- Covers seven infrared distance sensors behind the front bumper of a household robot, and hides them from view.
- It lies in a recess of the bumper's outer face and finishes flush. Datum: the bumper's upright axis and the recess's lower edge.
- Recess: 20.3 mm high and about 110° of arc, centred on the nose. The outer face has a radius of 164.75 mm at the lower edge and leans inward by 0.6°; the recess is 1.6 mm deep. Its ends lean together by 3° toward the top.
- Sensor openings in the recess floor: 12 x 8 mm, centred 10.15 mm above the datum, every 16° from 48° left to 48° right of the nose.
- The robot, 3.15 kg, hits furniture at 0.28 m/s.
- 50,000 a year.

Each bump carries at most 0.5 × 3.15 × 0.28² = 0.12 J, but it may land on a chair leg right at the window, and it comes many times a day. PC takes such blows better than acrylic, and is sold in dark grades that pass infrared.

The piece is one plain curved band, 20 mm high and 1.6 mm thick, so it fills the recess and leaves no edge to catch. An even wall with no ribs or pegs keeps the seven light paths alike. That leaves glue as the fixing, on the recess floor between and around the openings; beyond the outermost opening there are about 14 mm of land.

The ends follow the recess's 3° lean, and there the mould halves can shut on each other. Both faces are polished. The gate sits in the middle of the lower edge, so the plastic flows equally far both ways. Its stub must be cut flush, as the recess leaves only 0.15 mm below the window.

The part in CadQuery (millimetres):

```python
"""Bumper window. z = 0 is the ground under the robot, 44.85 below the recess's lower edge; the nose points to +y."""

from math import cos, radians, sin, tan
import cadquery as cq

TALL, SHUT = 0.6, 3  # degrees: on tall walls, and on edges where the halves of a mould shut on each other
BUMPER_R = 165
HEIGHT = 75
BUMPER_FOOT = 21.3
WINDOW_Z, WINDOW_ARC, WINDOW_WALL = (45, 65), (35, 145), 1.6


def polar(r, angle):
    return r * cos(radians(angle)), r * sin(radians(angle))


def bumper_r(z):
    return BUMPER_R - (z - BUMPER_FOOT) * tan(radians(TALL))


def window_sector():
    """Its sides are the window's ends, which lean inward."""
    z0 = WINDOW_Z[0] - 1
    return (
        cq.Workplane("XY", origin=(0, 0, z0))
        .polyline([(0, 0), polar(350, WINDOW_ARC[0]), polar(350, WINDOW_ARC[1])])
        .close()
        .extrude(HEIGHT - z0, taper=SHUT)
    )


def window_band():
    z0, z1 = WINDOW_Z
    band = (
        cq.Workplane("XZ")
        .polyline([
            (bumper_r(z0) - WINDOW_WALL, z0),
            (bumper_r(z0), z0),
            (bumper_r(z1), z1),
            (bumper_r(z1) - WINDOW_WALL, z1),
        ])
        .close()
        .revolve(360, (0, 0), (0, 1))
    )
    return band.intersect(window_sector())


result = window_band()
```
